The sliding half of a clothes rack's telescoping post carries one end of a hanging rail, indoors and sometimes beside damp washing. Measured from its lower end, a plastic guide holds on by two 6 mm pegs, one from each side, at 15 mm; a friction lock grips the outside, which must be 16 mm plus at most 0.06 mm of finish a side; and the top fitting seats the other end at 839.2 mm, with the rail's axis 10 mm higher. At full extension the post is free from 110 mm upward and takes 54 N down and 10 N sideways at the rail, while leaning by up to 130 mm; 400,000 are needed a year, and the whole rack must stay light.

Bending at the lock decides the wall. The rail is 739 mm above the top of the lock, so the moment is at most 10 N x 739 mm + 54 N x 130 mm = 14.4 N m.

A welded tube of S235 steel, 16 x 0.8 mm, has a section modulus of 138 mm³. That gives 104 MPa, well under the 235 MPa yield. A 0.5 mm wall would also stay below yield, but the tube would bend 1.5 times as far, and this post is slender already. At 0.8 mm it weighs about 250 g.

The only feature is a 6 mm hole straight through both walls for the pegs. It sits 15 mm from the end, where little of the bending moment is left. The tube is sawn square, drilled and deburred, then powder coated against damp. Its surface stays plain so that the lock can grip at any height.

CAD program (CadQuery, mm):

```python
"""Upper upright."""

import cadquery as cq

LOW_RAIL_Z = 907
UPPER_D = 16
UPPER_WALL = 0.8
POST_FLOOR_Z = 8
CASTOR_SEAT_Z = 1
CAP_FLOOR = 1.8
PEG_D = 6
PEG_Z = 15
TEE_FLOOR = 10
CASTOR_H = 49
FOOT_Z = CASTOR_H - CASTOR_SEAT_Z
POST_Z = FOOT_Z + POST_FLOOR_Z
UPPER_L = LOW_RAIL_Z - TEE_FLOOR - POST_Z - CAP_FLOOR  # lowered, the guide caps stand on the feet, and the tees stay clear of the nuts


def tube(d, wall, length):
    return cq.Workplane("XY").circle(d / 2).circle(d / 2 - wall).extrude(length)


upright = tube(UPPER_D, UPPER_WALL, UPPER_L).cut(
    cq.Workplane("YZ", origin=(0, 0, PEG_Z))  # for the guide cap's pegs
    .circle(PEG_D / 2)
    .extrude(UPPER_D, both=True)
)

result = upright
```
